- Gives an epoxy high-voltage post the thread by which it's screwed onto a steel frame.
- Datum: the post's foot face, which lies flat on the frame. The insert is cast in along the axis, flush with that face; the foot is 50 mm across, with its edge rounded by 4 mm. On one side the frame's flat ends 14 mm from the axis.
- The frame carries a welded M10 stud, 20 mm long, with thread from 5 mm up. The weld leaves a collar round its base, 11.5 mm in diameter and 3 mm high.
- The post is tightened at 20 N m and must come fully home.
- A cable pull of 100 N, 146 mm from the frame, bends the joint with 14.6 N m.
- A live shank ends 64 mm from the datum. Keep at least 30 mm of resin between; tests reach 75 kV impulse.
- Liquid resin mustn't enter the thread.
- 900 a year.

The weld's collar decides the shape. With a thread right up to the face, the post would stop on the collar and rock under the cable's pull. A counterbore of 13 × 4 mm clears the collar all round and by 1 mm in height, so the foot seats on the frame.

The counterbore also sets the outside. At 20 mm in diameter, 3.5 mm of brass remains round it; at 16 mm there would be only 1.5.

The M10 thread reaches 23 mm deep, so the 20 mm stud can't bottom. They engage over about 14 mm. The bore is blind, and more than 3 mm of brass closes its inner end against the resin. The open end must be bolted tight against the mould while the post is cast.

The insert is 32 mm long, which leaves 64 − 32 = 32 mm to the live shank. Its inner end has a 2 mm radius, since a sharp edge there would raise the field.

It's turned from free-cutting brass, then knurled from 4 to 18 mm from the face to resist the tightening torque; the program leaves the knurl out. A groove 1 mm deep and 4 wide locks it in the resin against pull-out.

The part in FreeCAD (millimetres):

```python
"""Foot insert. In an HV post's foot. Its counterbore takes the collar of the stud's weld, so the post screws home on the frame."""

import FreeCAD as App
import Part
from FreeCAD import Vector
from math import radians, tan

MOUTH = 0.3
THREAD = {6: (1, 5), 8: (1.25, 6.8), 10: (1.5, 8.5), 12: (1.75, 10.2)}  # pitch, tap drill
INSERT_D = 16
INSERT_GROOVE = (1, 18, 4)  # depth, distance from the face and width
INSERT_THREAD_L = 18
INSERT_CHIP_ROOM = 3
INSERT_TAIL_R = 2
FOOT_INSERT_D, FOOT_INSERT_L, FOOT_INSERT_THREAD_L = 20, 32, 23
WELD_RECESS = (13, 4)  # diameter and depth in the foot insert, which clear the weld's collar


def insert_body(length, diameter=INSERT_D):
    """A brass insert below its contact face at z = 0; the resin locks into its groove."""
    groove_depth, groove_at, groove_w = INSERT_GROOVE
    base = Vector(0, 0, -groove_at - groove_w)
    groove = Part.makeCylinder(diameter, groove_w, base).cut(
        Part.makeCylinder(diameter / 2 - groove_depth, groove_w, base))
    body = Part.makeCylinder(diameter / 2, length, Vector(0, 0, -length)).cut(groove)
    bottom = min(body.Edges, key=lambda e: e.CenterOfMass.z)
    return body.makeFillet(INSERT_TAIL_R, [bottom])


def drilled(body, radius, depth):
    """Cuts a hole with a drill's 118 degree tip from z = 0; the depth is to the full radius."""
    tip = radius / tan(radians(59))
    hole = Part.makeCylinder(radius, depth, Vector(0, 0, -depth)).fuse(
        Part.makeCone(0, radius, tip, Vector(0, 0, -depth - tip)))
    return body.cut(hole)


def mouth(radius):
    return Part.makeCone(radius, radius + MOUTH, MOUTH, Vector(0, 0, -MOUTH))


def tapped_insert(size, length, diameter=INSERT_D, depth=INSERT_THREAD_L):
    drill = THREAD[size][1]
    floor = depth + INSERT_CHIP_ROOM
    part = drilled(insert_body(length, diameter), drill / 2, floor)
    part = part.cut(Part.makeCylinder(size / 2, depth, Vector(0, 0, -depth)))
    return part.cut(mouth(size / 2))


radius, depth = WELD_RECESS[0] / 2, WELD_RECESS[1]
tapped = tapped_insert(10, FOOT_INSERT_L, diameter=FOOT_INSERT_D, depth=FOOT_INSERT_THREAD_L)
part = drilled(tapped, radius, depth).cut(mouth(radius))

result = part.removeSplitter()
Part.show(result)
```
